To free a robot's battery, a cross bar with two coupling arms, about 8 kg together, swings up by 100°. One block at each end carries it.

From the hinge axis, rearward and up:
- The deck is 41.5 mm below. It has 9 mm holes for M8 screws 20 mm ahead and 42 mm behind, under the block's mid-plane.
- The hinge pin turns in a flanged plastic bush, 14 mm outside and 15 mm long.
- The bar is 25 mm thick and centred on the axis. Its wing crosses over the block from 18 mm behind the axis onward.
- The block must support the bar level when it is down, and stop it at 100°.
- Width: 20 mm at most, between bar and cables. The lid is 62 mm above the axis.
- Towing load: 375 N lengthwise on each block, from arms that pull 26 mm above the axis.
- 80 a year.

Bearing, rest and stop all relate to one axis, so I cut them in one profile. The block is 18 mm thick 6061, milled lying flat, and tapped from its foot afterwards.

The bar's underside lies 12.5 mm below the axis, so the rear pad is milled at that height and reaches 60 mm back. The stop meets the bar's top face once that has turned by 100°: a horn whose face reaches 40 mm from the axis. The wing starts at 18 mm, so it finds about 20 mm of face there. At 100° the bar leans past upright and rests by its own weight.

A 15 mm radius boss leaves 8 mm of metal round the 14 mm bore. The foot is 96 mm long. The arms pull 26 mm above the axis, which presses the bar on the rear pad, so towing tips the block with 375 N × (41.5 + 26) mm = 25.3 N·m. Over the 62 mm between the screws that is 408 N, little for M8 threads 18 mm deep in aluminium.

CAD program (CadQuery, mm):

```python
"""Hinge block. Lies flat, about the tilt axis. The bar rests on the pad when down, and on the horn when raised past centre."""

import math
import cadquery as cq

PITCH = {3: 0.5, 4: 0.7, 5: 0.8, 6: 1.0, 8: 1.25, 10: 1.5, 12: 1.75}  # ISO metric coarse
LEAD_IN = 0.5
DECK_Z, DECK_T = 160, 10
DECK_TOP = DECK_Z + DECK_T
BAR_Z = 199
BAR_T = 25
TILT = 100
TILT_Z = BAR_Z + BAR_T / 2
BLOCK_T = 18
BLOCK_X = (-36, 60)
BLOCK_BOSS = 15
BLOCK_HORN = 40
BLOCK_SCREWS = (-20, 42)


def tap(body, points, d, depth):
    """Blind tapped holes, drilled three pitches deeper than the thread."""
    body = body.pushPoints(points).hole(d, depth)
    return body.pushPoints(points).hole(d - PITCH[d], depth + 3 * PITCH[d])


BLOCK_THREAD = 18
HINGE_BUSH_D = 14

foot, pad, turn = DECK_TOP - TILT_Z, BAR_T / 2, math.radians(TILT)


def raised(along):
    """A point on the bar's underside, that far from the axis, when the bar is raised."""
    return (along * math.cos(turn) - pad * math.sin(turn), along * math.sin(turn) + pad * math.cos(turn))


horn = raised(BLOCK_HORN)
reach = math.sqrt(BLOCK_BOSS**2 - pad**2)  # where the boss meets the pad and the horn
boss_top = (BLOCK_BOSS * math.cos(turn / 2), BLOCK_BOSS * math.sin(turn / 2))

block = (
    cq.Workplane("XY")
    .moveTo(BLOCK_X[0], foot)
    .lineTo(BLOCK_X[1], foot)
    .lineTo(BLOCK_X[1], -pad)
    .lineTo(reach, -pad)
    .threePointArc(boss_top, raised(reach))
    .lineTo(*horn)
    .lineTo(BLOCK_X[0], horn[1])
    .close()
    .moveTo(0, 0)
    .circle(HINGE_BUSH_D / 2)  # H7
    .extrude(BLOCK_T)
)

# lead-ins at both ends of the bush bore
block = block.edges(cq.selectors.RadiusNthSelector(0)).chamfer(LEAD_IN)

for (x, y), radius in [
    ((BLOCK_X[0], foot), 1),
    ((BLOCK_X[1], foot), 1),
    ((BLOCK_X[1], -pad), 2),
    (horn, 2),
    ((BLOCK_X[0], horn[1]), 8),
    ((reach, -pad), 3.2),
    (raised(reach), 3.2),
]:
    block = block.edges(cq.selectors.NearestToPointSelector((x, y, BLOCK_T / 2))).fillet(radius)

underside = cq.Workplane("XZ", origin=(0, foot, BLOCK_T / 2))
block = tap(block.copyWorkplane(underside), [(x, 0) for x in BLOCK_SCREWS], 8, BLOCK_THREAD)

result = block
```
